A cast connector box is screwed to the back of a robot's pedestal. The joint must keep grinding dust out of the box.

Datum: the middle of the box's back face; x across, z up.

- Box back: 176 × 146 mm and flat. Threaded holes go right through it; the outermost are M4 at x = 64, z = ±34 mm, with screws in them from inside, set in thread lock.
- Pedestal wall: flat to x = ±61 mm, then bending away with an outside radius of 14 mm.
- Four M6 screws at x = ±48, z = 11 and -47 mm.
- An earth screw and its ring terminal pass through a window from x = -1 to 43 and z = -18 to 0 mm. They must touch metal, not rubber.
- The joint may be 1 mm thick.
- Workshop air, 0 to 45 °C, traces of oil.
- 300 a year, and spares.

Oil traces point to NBR. At 1 mm thick it is cut by laser from sheet, with no die to pay for at 300 a year.

A narrow frame would leave the threaded holes in the box's back open to the joint. I therefore make it a full sheet, 146 × 146 mm with 12 mm corners, which covers them all and reaches 7 mm past the outermost M4. Going on to the box's full 176 mm would add nothing, since the pedestal's wall has bent away by then.

That bend is also the weak point. At x = 64 the wall has already fallen back by 0.3 mm, and at the far edge of the M4 holes by over 0.8 mm, so the rubber is not pressed all round them. There the screws alone keep the dust out, and they must never go in without their thread lock.

Four 6.6 mm holes pass the M6 screws. The 44 × 18 mm window keeps rubber away from the earth terminal.

The model, in CadQuery:

```python
"""Box gasket.

Drawn about the datum's x and height, lying on the pedestal's wall: x is the brief's x, y points down, z toward the box.
BOX_Z, STUD_AT and BOX_HOLES give heights from the pedestal's top, which is 121 mm above the datum.
"""

import cadquery as cq

CLEAR = {3: 3.4, 4: 4.5, 5: 5.5, 6: 6.6, 8: 9, 10: 11, 12: 13.5, 16: 18}  # ISO 273, medium


def grid(across, high, at=(0, 0)):
    return [(at[0] + u * across / 2, at[1] + v * high / 2) for u, v in ((-1, -1), (1, -1), (1, 1), (-1, 1))]


GASKET_T = 1
BOX_Z = (-194, -48)
BOX_MID = sum(BOX_Z) / 2
STUD_AT = (8, -130)
BOX_HOLES = grid(96, 58, (0, -139))
BOX_GASKET_W = 146  # covers the holes in the box's back

stud_window = (
    cq.Workplane("XY")
    .center(STUD_AT[0] + 13, BOX_MID - STUD_AT[1])
    .rect(44, 18)
    .extrude(GASKET_T)
    .edges("|Z")
    .fillet(6.5)
)

gasket = (
    cq.Workplane("XY")
    .rect(BOX_GASKET_W, BOX_Z[1] - BOX_Z[0])
    .extrude(GASKET_T)
    .edges("|Z")
    .fillet(12)
    .cut(stud_window)
)

holes = (
    cq.Workplane("XY")
    .pushPoints([(u, BOX_MID - v) for u, v in BOX_HOLES])
    .circle(CLEAR[6] / 2)
    .extrude(GASKET_T)
)

result = gasket.cut(holes)
```
